A rack for circuit boards has a steel top plate and base plate, held apart by a post in each corner. This is that post.

- The plates' inner faces are 550 mm apart. A wall slides between them with only 0.3 mm of play, so the posts' length matters.
- One M6 x 12 screw enters each end on the post's axis, through a 0.5 mm washer and 1.5 mm of sheet.
- The post must stay within 12 mm of its axis on every side, to stay inside the rack's outline and clear the board guides.
- Lifting a loaded rack askew can put 480 N of pull on one post.
- The empty rack has to be light.
- 24,000 are needed a year.

The pull is small, so length and thread decide the shape. An aluminium extrusion, 20 mm square with 1.6 mm walls, has about 185 mm² of section. That gives 480 / 185 = 2.6 MPa and weighs about 0.28 kg, half of a solid bar.

Two crossed webs hold a round port in the middle. Its 5 mm bore is the core size for M6, so the ends are tapped without drilling. The thread is 14 mm deep, and the screw reaches 10 mm into it. The corners are rounded to 3.5 mm.

Sawing alone would scatter the length too much against 0.3 mm of play, so both ends are faced to 550 mm.

The part in build123d (millimetres):

```python
"""Post."""

from build123d import *

HEIGHT = 570
RIM = 10
M6 = 6
M6_CORE = 5
M6_DEPTH = 14
POST, POST_R, POST_WALL, POST_BOSS = 20, 3.5, 1.6, 9.5
INSIDE = HEIGHT - 2 * RIM


def post_section():
    with BuildSketch() as section:
        RectangleRounded(POST, POST, POST_R)
        RectangleRounded(POST - 2 * POST_WALL, POST - 2 * POST_WALL, POST_R - POST_WALL, mode=Mode.SUBTRACT)
        for angle in (0, 90):  # webs and screw port
            Rectangle(POST - POST_WALL, POST_WALL, rotation=angle)
        Circle(POST_BOSS / 2)
        Circle(M6_CORE / 2, mode=Mode.SUBTRACT)
    return section.sketch


with BuildPart() as post:
    extrude(post_section(), amount=INSIDE / 2, both=True)
    for end in (Plane.XY, -Plane.XY):
        with Locations(end.offset(INSIDE / 2)):
            Hole(M6 / 2, M6_DEPTH)

result = post.part
```
